- Sits loose inside a scooter wheel's hub, between its two bearings.
- Passes the axle's clamping force from one inner ring to the other, so that the balls carry no side load.
- Bearings: 608, each 7 mm wide; inner ring 8 mm bore and 12.5 mm outside, with a rubber seal around it. Their outer faces must end up 24 mm apart.
- Hub bore between the bearings: 19 mm; its shoulders are 9.9 mm apart.
- Axle: 8 mm, with a 0.6 mm chamfer at its tip. It is pushed through after both bearings are in, when nobody can reach the spacer.
- 20,000 a year.

Length is the size that matters: 24 - 2 x 7 = 10.0 mm. That is 0.1 mm more than the shoulders' spacing, so the inner rings meet the spacer before the balls are squeezed.

It is turned from 6061-T6 with an 8.2 mm bore. The ends are 12 mm across, inside the 12.5 mm inner rings and clear of the seals. Each end face has 60 mm², which yields at about 240 x 60 = 14 kN of axle pull. With a friction factor of 0.2 that is 23 N m on an M8 nut, so tightening must stay well below it.

A plain 12 mm tube would drop 3.5 mm in the hub and block the axle. A collar 18.5 mm across limits the drop to 0.25 mm, which the axle's chamfer picks up. Cones lead from the collar to both ends, so either end can go in first.

CAD program (FreeCAD, mm):

```python
"""Hub spacer. Its collar centres it in the hub"""

import FreeCAD as App
import Part
from FreeCAD import Vector

wheel_w = 24
bearing_w = 7
shoulder_d = 19
spacer_d = 12
spacer_bore = 8.2
collar_w, collar_play = 2, 0.25  # a collar holds each loose spacer in line with the axle
hub_spacer_l = wheel_w - 2 * bearing_w

collar_r = shoulder_d / 2 - collar_play

# (radius, z) corners, with a cone on each side of the collar
profile = [
    (spacer_bore / 2, 0),
    (spacer_d / 2, 0),
    (collar_r, hub_spacer_l / 2 - collar_w / 2),
    (collar_r, hub_spacer_l / 2 + collar_w / 2),
    (spacer_d / 2, hub_spacer_l),
    (spacer_bore / 2, hub_spacer_l),
]

points = [Vector(r, 0, z) for r, z in profile]
face = Part.Face(Part.makePolygon(points + points[:1]))
result = face.revolve(Vector(0, 0, 0), Vector(0, 0, 1), 360)
Part.show(result)
```
